- A basin in which four dosing needles are rinsed between reagents.
- Needles: 3 mm diameter, in a row at 18 mm pitch, coming down vertically. Datum: the middle of the row, on the deck's top face.
- The deck is 8 mm thick, with M4 threads 46 mm either side of the datum along the row, and a 16 mm hole at the datum.
- The drain is a bought hose barb with a 12 mm long M6 thread and a 10 mm flange. It comes up through that hole; a pump draws through it.
- A guide rail ends 56 mm from the datum along the row.
- Needles can come down to 15.5 mm below the deck's face, so control software limits their depth here.
- Contact with water, ethanol and reagent residues.
- 150 needed each year.

The row of needles is 57 mm long over its outer faces. A basin of 76 × 16 mm leaves 9.5 mm at each end and 6.5 mm at each side, enough for arm error and splashes. At 15 mm deep it holds about 18 ml if the pump lags.

The body is milled from a block of acetal, which stands water and ethanol and takes threads. At this volume a block costs less than any mould. The basin's corners have a 4.5 mm radius, so an ordinary end mill can reach the floor.

Below the basin 13 mm of material remains, which gives the barb's 12 mm thread full depth. That makes the block 28 mm high. It is 104 mm long, so it stops 4 mm short of the guide rail, and its two 4.5 mm screw holes stand 5.75 mm outside the basin.

The floor is flat, so a film of liquid stays behind after draining.

The model, in OpenSCAD:

```openscad
// Wash well.

$fn = 96;
eps = 0.01;

CLEAR_M4 = 4.5;
WASH_SCREWS = [[0, -46], [0, 46]];

size = [28, 104, 28];
corner_r = 4;

well = [16, 76, 15];
well_r = 4.5;

drain_d = 6;

module rounded_rectangle(w, l, r) {
    offset(r = r)
        square([w - 2 * r, l - 2 * r], center = true);
}

difference() {
    linear_extrude(size.z)
        rounded_rectangle(size.x, size.y, corner_r);

    // Well
    translate([0, 0, size.z - well.z])
        linear_extrude(well.z + eps)
            rounded_rectangle(well.x, well.y, well_r);

    // Screw holes
    for (p = WASH_SCREWS)
        translate([p.x, p.y, -eps])
            cylinder(d = CLEAR_M4, h = size.z + 2 * eps);

    // Drain, from the underside into the well
    translate([0, 0, -eps])
        cylinder(d = drain_d, h = size.z - well.z + 2 * eps);
}
```
